Please design the upright pin on which a steam steriliser's door swings through 100°. Heights are from the middle of the hinge.

Two fixed steel lugs hold the pin. They have 14.00 mm bores and reach from 34.3 to 48.5 mm, above and below. Between them sit the door's two bearings, also 14.00 mm in bore, from 13.0 to 34.1 mm above and below.

With the chamber at working pressure the door pulls forward on the pin with 6.6 kN, shared equally by the bearings. In the proof test it is three times as much, and the door must not come free.

The door is held between the lugs while the pin is dropped in from above. After that the pin must neither fall through nor climb out. Moist air drifts over it whenever the door is opened after a cycle. We build 1,500 machines a year, with one pin each.

Four bores in line, filled from above, ask for a straight pin with a head on top and a catch below. I turn it from stainless 420, because moist air reaches it.

The pin is 13.96 mm thick, which leaves 0.04 mm in the bores. From the middle of a bearing to the middle of its lug is 17.9 mm, so as a free beam it sees 3,300 N × 17.9 mm / 267 mm³ = 221 MPa. Three times that is about 660 MPa. Soft 420 yields at about 345 MPa, so a pin left as turned bends. So I have it hardened and tempered at about 250 °C, to 50 HRC, and then ground to 13.96 mm. It then yields at about 1,300 MPa, twice the stress. Shear is then only 9,900 N / 153 mm² = 65 MPa. The proof test has to show that it holds.

The head, 18 × 3 mm, rests on the upper lug. Below the lower lug a groove, 10 mm across and 1.25 mm wide, takes a 1.2 mm retaining clip. It starts 0.2 mm under the lug, outside the loaded length, so it costs no bending strength. A 0.8 mm chamfer guides the pin from bore to bore.

CAD program (FreeCAD, mm):

```python
"""Hinge pin, upright; z = 0 is under its head, 48.5 mm above the middle of the hinge."""

import FreeCAD as App
import Part
from FreeCAD import Vector

SHAFT_D = 14
PLAY = 0.04
BAR_T = 19.2
LUG_T = 14.2
BAR_GAP = 25
BUSH_COLLAR = 2.4
HINGE_LUG_Z = BAR_GAP / 2 + BAR_T + BUSH_COLLAR + 0.2
HINGE_GRIP, CLIP_D, CLIP_T, PIN_HEAD, PIN_TAIL = 2 * (HINGE_LUG_Z + LUG_T), 10, 1.2, (18, 3), 4.5


def turned(*steps):
    """Steps (diameter, from, to) along z."""
    rods = [Part.makeCylinder(d / 2, end - start, Vector(0, 0, start)) for d, start, end in steps]
    return rods[0].multiFuse(rods[1:]).removeSplitter()


# Stainless 420: turn with a grinding allowance on d, harden, temper at about 250 C to 50 HRC, then grind to d
d, groove = SHAFT_D - PLAY, -HINGE_GRIP - 0.2
part = turned(
    (PIN_HEAD[0], 0, PIN_HEAD[1]),
    (d, groove, 0),
    (CLIP_D, groove - CLIP_T - 0.05, groove),
    (d, -HINGE_GRIP - PIN_TAIL, groove - CLIP_T - 0.05),
)
tail_edge = min(part.Edges, key=lambda e: e.CenterOfMass.z)

result = part.makeChamfer(0.8, [tail_edge])
Part.show(result)
```
